Before each stroke of a progressive die cuts its 1.2 mm steel strip, a pin must enter an 8 mm hole pierced earlier and draw the strip into place, because the strip arrives up to 0.1 mm too far along and later bends must lie within 0.1 mm of these holes. The pins stand square to the strip in a hardened, sprung plate, 30 mm thick from clamping face to back, at 40 mm on both sides of the strip's centre line and at 582, 646.5, 711 and 775.5 mm from the die's exit end; the plate can be worked from both faces, but no other plate lies against its back. The die makes 40 strokes a minute with oily strip, and after each one sprung ejectors push the strip 3 mm off the clamping face, by which point the pin must hold it only loosely; a year's need is eight pins.

A pin that centres a hole needs a close full diameter and a long lead-in. This one is 7.97 mm, 0.03 mm under the hole, and stands 9 mm out of the face.

The first 2 mm are full diameter. That covers the 1.2 mm strip while it is clamped, and the ejectors' 3 mm lift carries the strip past it. The other 7 mm curve in to a 2 mm tip, which finds the hole even when the strip is well out of place. 

With no plate behind to shut in a head, the pin has none. Its straight shank stands 14 mm deep in a blind seat, whose floor takes the push, and an M4 screw from behind takes the pull. The threaded hole ends 12.1 mm up, so the pin is solid where it leaves the plate.

Hole edges rub it at every stroke, hence high-speed steel, turned and tapped, then hardened and ground.

CAD program (CadQuery, mm):

```python
"""Short pilot."""

import cadquery as cq

RUN = 0.03
PILOT_D, PILOT_PROUD, PILOT_NOSE, PILOT_TIP_D = 8, 9, 7, 2
PILOT_M = 4
PILOT_SEAT = 14
THREAD_PITCH = {4: 0.7, 6: 1, 8: 1.25, 10: 1.5, 12: 1.75, 16: 2}
TAP_DRILL = {4: 3.3, 6: 5, 8: 6.8, 10: 8.5, 12: 10.2, 16: 14}
TAP_DEPTH = 10

d = PILOT_D - RUN
tip = PILOT_SEAT + PILOT_PROUD
shoulder = tip - PILOT_NOSE

pilot = (
    cq.Workplane("XZ")
    .lineTo(d / 2, 0)
    .lineTo(d / 2, shoulder)
    .tangentArcPoint((PILOT_TIP_D / 2, tip), relative=False)
    .lineTo(0, tip)
    .close()
    .revolve(360, (0, 0, 0), (0, 1, 0))
)

# tapped from the back
drilled = cq.Workplane("XY").circle(TAP_DRILL[PILOT_M] / 2).extrude(TAP_DEPTH + 3 * THREAD_PITCH[PILOT_M])
tapped = cq.Workplane("XY").circle(PILOT_M / 2).extrude(TAP_DEPTH)

result = pilot.cut(drilled).cut(tapped)
```
